A copper shoe takes 300 A of welding current off a turning steel rim. Design what holds and guides the shoe, and keeps that current out of the frame.

Measure outward from the rim's axis, and heights from the tilt axis.
- The rim has a radius of 92 and spans heights 28 to 50.
- The shoe is 37 wide, from 21.5 to 48.5 high, with its back at radius 133. It must move 5 mm inward as it wears, and not fall out. An 8 mm shoulder screw in its back, at height 27, is there for that; its head is 20 mm behind the shoe.
- The current leaves the shoe through a braid, whose lug is bolted on at radius 108. The lug's barrel, 10.6 wide, sticks out over one side of the shoe, from height 36 up.
- Two 12 mm springs, 10 mm either side of the middle at height 39, push with 98 N in all. Installed, they run from 121 to 143.
- You mount on a steel face at height 16, with M5 threads at radius 129, 34 mm to each side.

A gear turns above height 50. The shoe gets warm. 150 a year.

The holder must insulate and stand a warm shoe, so it is phenolic laminate, which doesn't soften as common plastics do. At this number it is milled from plate.

The shoe slides in a pocket 37.2 mm wide with a flat floor, 0.1 mm free each side. Its square shape stops the shoe from turning with the rim. The floor is 5.45 mm thick and keeps the copper off the steel face. It reaches in to radius 98, 6 mm short of the rim, to support the shoe near its working end. From there out to radius 116 the side walls stop at 33, so the braid's lug passes 3 mm above them.

The back wall is 8 mm thick. The springs seat 3 mm deep in it, and the shoulder screw passes through an 8.2 mm hole. The wall's outside is at 148 and the screw's head at 153, so the shoe can advance exactly 5 mm before the head stops it.

The top is open and ends at 48, 2 mm below the gear. Two feet, 5.5 mm thick, take the M5 screws.

The model, in OpenSCAD:

```openscad
// Brush holder.

$fn = 96;
eps = 0.01;

CLEAR_5 = 5.5;  // ISO 273 clearance hole
BLOCK_TOP = 10;
WING_T = 6;
WING_TOP = BLOCK_TOP + WING_T;
FLANGE_LOW = 28;
FLANGE_TOP = 50;
BRUSH_Z = (FLANGE_LOW + FLANGE_TOP) / 2;
GUIDE_Z = 27;
HOLDER_IN = 116;
HOLDER_OUT = 148;
HOLDER_W = 47;
HOLDER_TOP = 48;
HOLDER_FEET = 88;
HOLDER_FOOT_T = 5.5;
HOLDER_SPAN = 68;
HOLDER_SCREW_R = (HOLDER_IN + HOLDER_OUT) / 2 - 3;
// the shoe slides in a square pocket
NOSE_IN = 98;
NOSE_TOP = 33;
POCKET_BACK = 140;
POCKET_R = 5;
POCKET_PLAY = 0.1;
SHOE_W = 37;
SHOE_LOW = 21.5;
GUIDE_BORE = 8.2;
// two springs, 98 N in all, on the face's middle
SPRING_Y = 10;
SPRING_FROM = 121;
SPRING_TO = 143;
SPRING_POCKET = 13;
SPRING_L = SPRING_TO - SPRING_FROM;

POCKET_W = SHOE_W + 2 * POCKET_PLAY;
POCKET_FLOOR = SHOE_LOW - POCKET_PLAY / 2;

// A rectangle from x = from to x = to, centred on the x axis.
module strip(from, to, width) {
    translate([from, -width / 2])
        square([to - from, width]);
}

module body() {
    translate([0, 0, WING_TOP]) {
        // feet, with fillets where they meet the nose
        linear_extrude(HOLDER_FOOT_T)
            offset(r = -POCKET_R) offset(delta = POCKET_R) {
                strip(HOLDER_IN, HOLDER_OUT, HOLDER_FEET);
                strip(NOSE_IN, HOLDER_OUT, HOLDER_W);
            }
        linear_extrude(HOLDER_TOP - WING_TOP)
            strip(HOLDER_IN, HOLDER_OUT, HOLDER_W);
        linear_extrude(NOSE_TOP - WING_TOP)
            strip(NOSE_IN, HOLDER_OUT, HOLDER_W);
    }
}

module shoe_pocket() {
    translate([0, 0, POCKET_FLOOR])
        linear_extrude(HOLDER_TOP)
            offset(r = POCKET_R)
                square([2 * (POCKET_BACK - POCKET_R), POCKET_W - 2 * POCKET_R], center = true);
}

difference() {
    body();
    shoe_pocket();

    // foot screws
    for (side = [-1, 1])
        translate([HOLDER_SCREW_R, side * HOLDER_SPAN / 2, WING_TOP - eps])
            cylinder(d = CLEAR_5, h = HOLDER_FOOT_T + 2 * eps);

    // guide bore
    translate([POCKET_BACK - eps, 0, GUIDE_Z])
        rotate([0, 90, 0])
            cylinder(d = GUIDE_BORE, h = HOLDER_OUT - POCKET_BACK + 2 * eps);

    // spring pockets
    for (side = [-1, 1])
        translate([SPRING_FROM, side * SPRING_Y, BRUSH_Z])
            rotate([0, 90, 0])
                cylinder(d = SPRING_POCKET, h = SPRING_L);
}
```
